When the user of a ratchet cable cutter relaxes, this pawl keeps the blade from springing back. Datum: the blade's axis, y up, z from the back plate's face. Sizes in mm.

- Blade: 7.6 thick, with saw teeth at 52.5 radius, 130 to the circle. A steep flank, leaning 7°, stands at 230.7° when held.
- The load along the rim is 5.2 kN.
- The pawl slides in a groove at (−37, −43), directed along 220°. It is 6.2 wide and 3.3 deep in the back plate, reaches 13.3 outward and 7.3 inward of that point, and goes on through the cover, which lies at z = 7.75 to 10.25.
- The cover also has a slot for a peg, parallel to the groove and 10 to the upper left of its datum point. It is 3.9 wide and reaches 6.55 outward and 1.95 inward.
- It must draw back 4.3.
- A coil spring of 3.5 diameter, 10.5 long when fitted, lies in the groove and pushes it toward the teeth.
- A 2 mm release plate at z = 10.75 is fixed to it by an M4 screw at the groove's datum point, and must not turn.
- 30,000 a year, oiled.

Four teeth share the 5.2 kN. Their steep flanks point along 219.5° on average, almost exactly along the groove, so the load hardly drives the pawl out. The teeth bear on flank and back and stay clear of the roots.

A toothed bar, 7.5 mm thick, lies level with the blade. Through it stands a tongue, 6 × 16 mm, with lips that reach 3.1 mm into the back plate and right through the cover. The load thus passes into both plates, and the pawl cannot tip. Between the lips a mouth, 8.15 mm high, lets the blade's rim in.

The spring sits in a pocket of the tongue. The release plate is screwed to the tongue's end, and a 3.5 mm peg beside it stops the plate from turning.

So many forms in one small piece suit metal injection moulding, in 42CrMo4, with one slide for the mouth. The thread runs through the upper lip, with only 1 mm of wall on each side, so hardening the lips alone would not spare it. It is therefore tapped first, and then the whole pawl is hardened and tempered to 45 HRC. That is ample for the teeth: 1.3 kN on 0.7 × 7.5 mm of flank is 250 MPa.

CAD program (OpenSCAD, mm):

```openscad
/* Holding pawl, in its own frame: origin at the groove's datum point on the back plate's face, y inward along the groove (at 40 degrees in the brief's axes), z as in the brief. */

$fn = 96;
eps = 0.01;

// frames are [x, y, angle]
SLIDE = [-37, -43, -35];  // the release plate's frame, on its screw
GUIDE = SLIDE + [0, 0, -15];  // the holding pawl draws back along -y, square to its load
RELEASE = 4.3;
BLADE_T = 7.6;
BLADE_GAP = 0.04;
SPACER_T = 7.75;
PAWL_T = 7.5;
COVER_T = 2.5;
PLATE_T = 2;
PLATE_GAP = 0.5;
FLOOR_R = 0.5;
MID = BLADE_GAP + BLADE_T / 2;
PAWL_Z = (SPACER_T - PAWL_T) / 2;
PLATE_Z = SPACER_T + COVER_T + PLATE_GAP;
LOOSE = 0.4;
CHAMFER = 0.5;
BUTTON_THREAD = 4;
BUTTON_CORE = 3.3;
TAPPED_DEPTH = 7.5;
PEG = [-10, -0.3];
PEG_D = 3.5;
PITCH = 360 / 130;
TIP_R = 52.5;
FLANK_LEAN = 7;
HOLD_ANGLE = 230.7;
HOLD_TOOTH = [[-0.7, 0.55, 0.55], [0, -0.3, -0.3]];  // bears on flank and back, clear of the root
HOLD_TEETH = 4;
// the holding pawl's guide
TONGUE_W = 6;
TONGUE_ENDS = [-9, 7];
GROOVE_R = 1.6;
GROOVE_DEPTH = 3.3;
TONGUE_PLAY = 0.2;
MOUTH_Z = -TONGUE_PLAY;
MOUTH_H = SPACER_T + 2 * TONGUE_PLAY;
COIL_D = 3.5;
COIL_FITTED = 10.5;
HOLD_SPRING = [0, TONGUE_ENDS[0] - RELEASE, FLOOR_R + COIL_D / 2 - GROOVE_DEPTH];  // in the pawl's own frame
PEG_EYE_R = 3;

function polar(r, angle, about = [0, 0]) = about + r * [cos(angle), sin(angle)];

function turned(p, angle) =
    [p.x * cos(angle) - p.y * sin(angle), p.x * sin(angle) + p.y * cos(angle)];

// Arcs [x, y, r] of a slanted frame, seen from outside it.
function on(frame, arcs) = [
    for (arc = arcs)
        let (p = turned(arc, frame[2]))
        [frame.x + p.x, frame.y + p.y, arc[2]]
];

// Arcs [x, y, r] from outside a slanted frame, seen in it.
function within(frame, arcs) = [
    for (arc = arcs)
        let (p = turned([arc.x - frame.x, arc.y - frame.y], -frame[2]))
        [p.x, p.y, arc[2]]
];

// Direction of the outward normal on the tangent from arc a to arc b.
function normal(a, b) =
    atan2(b.y - a.y, b.x - a.x) - acos((a[2] - b[2]) / norm([b.x - a.x, b.y - a.y]));

// The tangents from arc to arc, and the arcs between them; a negative radius is hollow.
function contour(arcs) =
    let (
        n = len(arcs),
        normals = [for (i = [0 : n - 1]) normal(arcs[i], arcs[(i + 1) % n])]
    )
    [
        for (i = [0 : n - 1])
            let (
                arc = arcs[i],
                start = normals[(i + n - 1) % n],
                way = sign(arc[2]),
                turn = ((way * (normals[i] - start)) % 360 + 360) % 360,
                steps = max(1, ceil($fn * turn / 360))
            )
            for (k = [0 : steps])
                polar(arc[2], start + way * turn * k / steps, [arc.x, arc.y])
    ];

function at_flank(angle, arcs) = on([0, 0, angle], on([TIP_R, 0, -FLANK_LEAN], arcs));

function holding_pawl_outline() =
    let (teeth = [
        for (k = [0 : HOLD_TEETH - 1])
            each at_flank(HOLD_ANGLE - k * PITCH, HOLD_TOOTH)
    ])
    concat(
        [for (y = [-2, 4.2]) [TONGUE_W / 2 - FLOOR_R, y, FLOOR_R]],
        within(GUIDE, teeth),
        [[PEG.x, PEG.y, PEG_EYE_R]]
    );

module tongue() {
    bottom = TONGUE_PLAY - GROOVE_DEPTH;
    hull()
        for (x = [-TONGUE_W / 2 + GROOVE_R, TONGUE_W / 2 - GROOVE_R],
             y = [TONGUE_ENDS[0] + GROOVE_R, TONGUE_ENDS[1] - GROOVE_R])
            translate([x, y, bottom]) {
                cylinder(h = CHAMFER, r1 = GROOVE_R - CHAMFER, r2 = GROOVE_R);
                translate([0, 0, CHAMFER])
                    cylinder(h = PLATE_Z - bottom - CHAMFER, r = GROOVE_R);
            }
}

module mouth() {
    difference() {
        translate([-TONGUE_W, 0, MOUTH_Z])
            cube([2 * TONGUE_W, TONGUE_ENDS[1] + 1, MOUTH_H]);
        translate([0, 0, MOUTH_Z - eps])
            linear_extrude(MOUTH_H + 2 * eps)
                polygon(contour(holding_pawl_outline()));
    }
}

module bar() {
    translate([0, 0, PAWL_Z])
        linear_extrude(PAWL_T)
            polygon(contour(holding_pawl_outline()));
}

module spring() {
    hull()
        for (drop = [0, COIL_D])
            translate(HOLD_SPRING - [0, 0, drop])
                rotate([-90, 0, 0])
                    cylinder(h = COIL_FITTED, d = COIL_D + LOOSE);
}

module dowel(d, length, fillet = 0.3) {
    rotate_extrude()
        intersection() {
            offset(r = fillet)
                offset(delta = -fillet)
                    translate([-d / 2, 0])
                        square([d, length]);
            square([d, length]);
        }
}

// A toothed bar, the peg that keys the release plate, and a tongue whose lips bear in base and cover on both sides of the blade.
module holding_pawl_moulding() {
    difference() {
        union() {
            difference() {
                tongue();
                mouth();
            }
            bar();
        }
        spring();
    }
    translate([PEG.x, PEG.y, MID])
        dowel(PEG_D, PLATE_Z + PLATE_T - LOOSE - MID);
}

module button_hole() {
    translate([0, 0, -GROOVE_DEPTH - eps])
        cylinder(h = PLATE_Z + GROOVE_DEPTH + 2 * eps, d = BUTTON_CORE);
    translate([0, 0, PLATE_Z - TAPPED_DEPTH])
        cylinder(h = TAPPED_DEPTH + eps, d = BUTTON_THREAD);
}

difference() {
    holding_pawl_moulding();
    button_hole();
}
```
